The rotor of a small limited-angle motor has no through shaft: a rod magnet lies between two stub shafts, and this part joins all three in line.

Requirements, measured from the rotor's middle:
- magnet Ø4.94 × 19, magnetised across, with 0.1 mm free at each end
- beyond that, at each end, a shaft plug of Ø4.98 h6, 2.5 mm long, then a collar that must seat squarely
- fixed bobbin round it, bore Ø5.7; keep at least 0.2 mm of running gap
- peak torque 16 mN·m
- the magnet's field must get out to the coils with as little loss as possible
- 5,000 a year

Magnetic steel would short the magnet's poles, so this is a tube of stainless 304. Every tenth of wall takes room from magnet or air gap, and strength asks for very little: with Ø5.2 outside and Ø5 inside, 16 mN·m gives 16 × 2.6/10.4 = 4 MPa of shear. The 0.1 mm wall leaves a running gap of 0.25 mm.

The length is the magnet, its end play and both plugs: 19 + 0.2 + 5 = 24.2 mm. Annealed tube is sawn, and its bore honed to H6, which leaves 0.01 mm for adhesive all round the plugs and 0.03 mm round the magnet. The ends are ground square on a mandrel, because the collars seat on them and a tilted end would tilt the shaft.

The part in CadQuery (millimetres):

```python
"""Rotor tube. Origin: its middle. Its ground ends seat on both collars, which squares the shafts and sets the rotor's length"""

import cadquery as cq

MAGNET_L = 19
MAGNET_END_PLAY = 0.1
TUBE_D, TUBE_BORE = 5.2, 5
PLUG_L = 2.5
TUBE_L = MAGNET_L + 2 * (MAGNET_END_PLAY + PLUG_L)

tube = (
    cq.Workplane("XY")
    .workplane(offset=-TUBE_L / 2)
    .circle(TUBE_D / 2)
    .circle(TUBE_BORE / 2)
    .extrude(TUBE_L)
)

result = tube
```
